Behind an 8 mm wall, this block anchors and adjusts a belt idler on a glue dispenser. Take the idler's axis on the wall's back face as datum. An M4 screw comes through there, reaches 8.9 mm past the face, and slides with the idler by 3 mm either way in a slot 6.6 mm wide and 12.6 mm long. A fixed 6 mm dowel stands 8 mm out of the wall, 16 mm further from the motor. The block must push against that dowel to move the idler outward, and hold 410 N of belt pull toward the motor. There is 14 mm of room behind the wall. Production takes 1,800 a year.

One block can be both nut and jack. It is 38 x 16 x 10 mm, milled from 6061. An M4 thread right through at the datum takes the idler's screw. The 16 mm width bears on the wall by 4.7 mm on each side of the slot, so tightening that screw clamps block and idler together.

The dowel stands in a slot of 6.6 x 12.6 mm, which gives it slightly more than the 3 mm needed either way. A second M4 thread enters from the far end at mid-thickness. A set screw in it pushes on the dowel, and the reaction draws the block and idler away from the motor.

That thread is 7.7 mm long before it meets the slot. Carrying 410 N over roughly 58 mm² of thread gives about 7 MPa in shear, so aluminium is enough. At 10 mm thick the block leaves 4 mm free behind it.

The part in CadQuery (millimetres):

```python
"""Tension block."""

import cadquery as cq

TENSIONER, TENSIONER_BACK, TENSION_RANGE, ANCHOR_X = (38, 16, 10), 8, 6, 16
CLEAR = {3: 3.4, 4: 4.5, 5: 5.5, 6: 6.6, 8: 9}


def tapped(plane, point, size, depth):
    return cq.Workplane(plane, origin=point).circle(size / 2).extrude(-depth)


def make_tension_block():
    """Lies behind the wall and takes the idler's screw; its jack screw pushes on a dowel in the wall."""
    long, wide, high = TENSIONER
    front = long - TENSIONER_BACK
    slot = (
        cq.Workplane("XY", origin=(ANCHOR_X, 0, 0))
        .slot2D(TENSION_RANGE + CLEAR[6], CLEAR[6])
        .extrude(-high)
    )
    return (
        cq.Workplane("XY", origin=(-TENSIONER_BACK, 0, -high))
        .box(long, wide, high, centered=(False, True, False))
        .cut(tapped("XY", (0, 0, 0), 4, high))
        .cut(tapped("YZ", (front, 0, -high / 2), 4, front - ANCHOR_X))
        .cut(slot)
    )


result = make_tension_block()
```
